- Closes the outer side of the right-hand spring pod on a walking exoskeleton; it is seen and touched.
- Datum: hip axis at the seam; x along the tail, y down, z outward.
- Base rim: R42 about the axis, tapering to ±8.8 mm at x = 90, where the tail ends. From (37, 28) round the underside and front to (−34, −24) it is cut away for a steel arm, which swings with its top at z = −0.7.
- Four 2.2 × 8 tapping screws come from the base, tips at z = 5.2, at (−2, −31), (44, 18), (58, −13.6) and (58, 13.6). Around each, the base has a socket 5 mm wide and 1 deep.
- Inside, screw heads reach z = 16.4 at (2, −19.2), (15, −16.4) and (29, −14.4); a shaft end reaches 15.5 on the axis. Along the middle of the tail a spring reaches z = 14 as far as x = 77, and the nut behind it 13.7 as far as x = 80.
- A 4.95 mm stem leaves through the tail's end at z = 5.5.
- A nut's edge, moving from x = 72 to 77, must be visible from below.
- Room outward: 25 mm.
- Knocks, rain and sweat; no spring force.
- 10,000 a year, painted.

Nothing here carries the spring, so the job is toughness and a surface that takes paint. PC-ABS in a wall of about 2 mm gives both.

The crown stands 20.5 mm out at the hip. That leaves 18.5 mm inside, clear of the shaft end at 15.5 and the screw heads at 16.4, and it falls away along the tail with the base, where it still clears the spring and the nut by 0.6 mm. A small step around the crown fades toward the tail.

Four bosses take the screws in pilots that run well past the screw tips, up to the wall. Each boss reaches 1 mm below the seam into its socket, so the cover is located before any screw goes in. Pilots that stopped 1 mm past the tips would leave the bosses solid above, 5 mm thick against a wall of 2, and draw sink marks into the painted face. So each pilot runs on at the same taper, its end slanted like the outer face, until about 2 mm is left under that; a square end would meet the steep lower flank too soon. The bosses are then tubes, with sides no thicker than 1.8 mm. That is far better than 5, but still above the 1.2 mm or so that is usual on a wall of 2, so a faint sink may remain: look for it on the first painted mouldings.

The stem and the nut both need openings in side walls, which would normally mean slides. I run both out to the seam instead: a U-shaped slot 5.45 mm wide for the stem, and a notch 8 mm long and 2.5 high for the nut. They widen toward the seam, so the mould simply opens.

CAD program (CadQuery, mm):

```python
"""Right cover: drawn as the left one, with y up, and mirrored in the last line, which turns y down."""

import math
import cadquery as cq

DRAFT = 1
RIB_DRAFT = 0.6
MOULDED_PLAY = 0.25  # between pieces that are moulded or cast
PRELOAD_TRAVEL = 2.5  # each way
POD_WALL, POD_RIM = 2, 3
CROWN_STEP = (1.4, 0.2)  # the raised crown stands on a step, which fades from the round end to the tail
POD_ROWS = [  # x, top, bottom, crease above, crease below, height of the crease, of the crown
    (0, 42, -42, 25, -25, 18, 20.5),
    (10, 41.3, -41, 24.6, -24.2, 18, 20.5),
    (20, 39.3, -37.1, 23.7, -21.7, 18, 20.5),
    (30, 36.4, -31.5, 22, -18.6, 17.9, 20.4),
    (40, 32.6, -26, 19.7, -15.9, 17.5, 20),
    (50, 28.2, -21.7, 17.2, -13.7, 16.8, 19.3),
    (60, 23.5, -18.4, 14.6, -12, 15.8, 18.4),
    (70, 18.7, -15.4, 12, -10.4, 14.6, 17.4),
    (80, 13.9, -12.3, 9.4, -8.7, 13.1, 16.3),
    (90, 8.8, -8.8, 6.4, -6.4, 11.2, 14.6)]
TAIL_X = POD_ROWS[-1][0]
COVER_SCREWS = [(-2, 31), (44, -18), (58, 13.6), (58, -13.6)]
COVER_BOSS_D, COVER_PILOT_D, COVER_SPIGOT = 4.8, 1.8, 1
SPRING_Z = 5.5
CAM_R = 13
ROLLER_D = 12
ROLLER_X = CAM_R + ROLLER_D / 2
SLIDER_SEAT = 9
SPRING_ROOM = 46.5
SPRING_X = ROLLER_X + SLIDER_SEAT
NUT_X = SPRING_X + SPRING_ROOM
NUT_D = 16.4
THRUST_HOLE = 5.2
STEM_SLOT = THRUST_HOLE + MOULDED_PLAY
GAUGE_L, GAUGE_H = 2 * PRELOAD_TRAVEL + 3, 2.5  # a window in the tail's underside, in which the bright nut's front edge shows the setting


def sin(degrees):
    return math.sin(math.radians(degrees))


def cos(degrees):
    return math.cos(math.radians(degrees))


def tan(degrees):
    return math.tan(math.radians(degrees))


def screw_cones(d, start, end, draft=RIB_DRAFT):
    """At each screw, a post or hole along z that is d across at the end and widens toward the start."""
    wide = d / 2 + abs(end - start) * tan(draft)
    radii = (wide, d / 2) if end > start else (d / 2, wide)
    cone = cq.Solid.makeCone(*radii, abs(end - start), cq.Vector(0, 0, min(start, end)), cq.Vector(0, 0, 1))
    cones = [cone.moved(cq.Location(cq.Vector(x, y, 0))) for x, y in COVER_SCREWS]
    return cq.Workplane(obj=cq.Compound.makeCompound(cones))


def shell_flank(row, wall, up):
    """The edges of one flank, above (up = 1) or below (up = -1), from the rim to the crown."""
    x, top, bottom, crease_top, crease_bottom, crease_z, crown_z = row
    edge, crease = (top, crease_top) if up > 0 else (-bottom, -crease_bottom)
    tail = x / TAIL_X
    step = CROWN_STEP[1] + (CROWN_STEP[0] - CROWN_STEP[1]) * (1 - tail**2) ** 3
    stepped = not wall
    points = [(edge, 0), (edge - 0.3, POD_RIM), (crease + step / 4, crease_z - step), (crease - 4.4 + 1.8 * tail, crown_z - 0.6 - 0.4 * tail)]
    points = [(y - wall * dy, z - wall * dz) for (y, z), (dy, dz) in zip(points, [(1.1, 0), (1.1, 0.3), (0.7, 0.75), (0.25, 1)])]
    if stepped:
        points[3:3] = [(crease, crease_z)]
    flank = [cq.Vector(x, up * y, z) for y, z in points]
    bulges = (0, 0.015 + 0.075 * tail**2, *[0] * stepped, 0.05)
    edges = []
    for a, b, bulge in zip(flank, flank[1:], bulges):
        out = (b - a).cross(cq.Vector(up, 0, 0))
        edges.append(cq.Edge.makeThreePointArc(a, (a + b) * 0.5 + out * bulge, b) if bulge else cq.Edge.makeLine(a, b))
    return edges


def shell_section(row, wall):
    """Half the pod across its tail: rim, bevel, step, crease, shoulder and crown. With a wall: the room inside."""
    above, below = shell_flank(row, wall, 1), shell_flank(row, wall, -1)
    a, b = above[-1].endPoint(), below[-1].endPoint()
    crown = cq.Edge.makeThreePointArc(a, cq.Vector(row[0], (a.y + b.y) / 2, row[6] - wall), b)
    foot = cq.Edge.makeLine(below[0].startPoint(), above[0].startPoint())
    return cq.Wire.assembleEdges([*above, *below, crown, foot])


def round_end_profile(wall):
    """The upper half of the first section, closed along the z axis."""
    flank = shell_flank(POD_ROWS[0], wall, 1)
    centre, apex = cq.Vector(0, 0, 0), cq.Vector(0, 0, POD_ROWS[0][6] - wall)
    return cq.Wire.assembleEdges([
        *flank,
        cq.Edge.makeTangentArc(apex, cq.Vector(0, 1, 0), flank[-1].endPoint()),
        cq.Edge.makeLine(apex, centre),
        cq.Edge.makeLine(centre, flank[0].startPoint())])


def shell_body(wall=0):
    """The cover's body, or with a wall the room in it."""
    round_end = cq.Workplane("YZ").newObject([round_end_profile(wall)]).toPending().revolve(180, (0, 0, 0), (0, 1, 0))
    tail = cq.Solid.makeLoft([shell_section(row, wall) for row in POD_ROWS])
    tail_plane = cq.Plane(origin=(TAIL_X - wall - 0.05, 0, 0), xDir=(0, 1, 0), normal=(cos(DRAFT), 0, sin(DRAFT)))
    beyond = cq.Workplane(tail_plane).rect(200, 200).extrude(10)
    return round_end.union(cq.Workplane(obj=tail)).cut(beyond)


def stem_slot(start, end):
    """A U for the adjuster's stem, open toward the base."""
    half, far = STEM_SLOT / 2, SPRING_Z + 1
    return (
        cq.Workplane("YZ", origin=(start, 0, 0))
        .moveTo(-half, SPRING_Z)
        .threePointArc((0, SPRING_Z + half), (half, SPRING_Z))
        .lineTo(half + far * tan(DRAFT), SPRING_Z - far)
        .lineTo(-half - far * tan(DRAFT), SPRING_Z - far)
        .close()
        .extrude(end - start)
    )


def gauge_window():
    """A notch in the cover's lower rim, beside the adjuster's nut."""
    half = GAUGE_L / 2
    return (
        cq.Workplane("XZ", origin=(NUT_X + 0.5, -NUT_D / 2 - 1, 0))
        .polyline([(-half - 0.2, -1), (half + 0.2, -1), (half, GAUGE_H), (-half, GAUGE_H)])
        .close()
        .extrude(NUT_D / 2)
    )


def make_left_cover():
    below_rim = cq.Workplane("XY", origin=(0, 0, -10)).box(200, 200, 10, centered=(True, True, False))
    bosses = (
        screw_cones(COVER_BOSS_D, POD_ROWS[0][6], -COVER_SPIGOT)
        # the pilots run right through, and only the wall closes them: a solid boss would draw sink marks
        .cut(screw_cones(COVER_PILOT_D - 0.4, -COVER_SPIGOT, POD_ROWS[0][6]))
        .intersect(shell_body(POD_WALL / 2).union(below_rim))
    )
    return (
        shell_body()
        .cut(shell_body(POD_WALL))
        .union(bosses)
        .cut(stem_slot(TAIL_X - 2 * POD_WALL, TAIL_X + 1))
        .cut(gauge_window())
    )


result = make_left_cover().mirror("XZ")
```
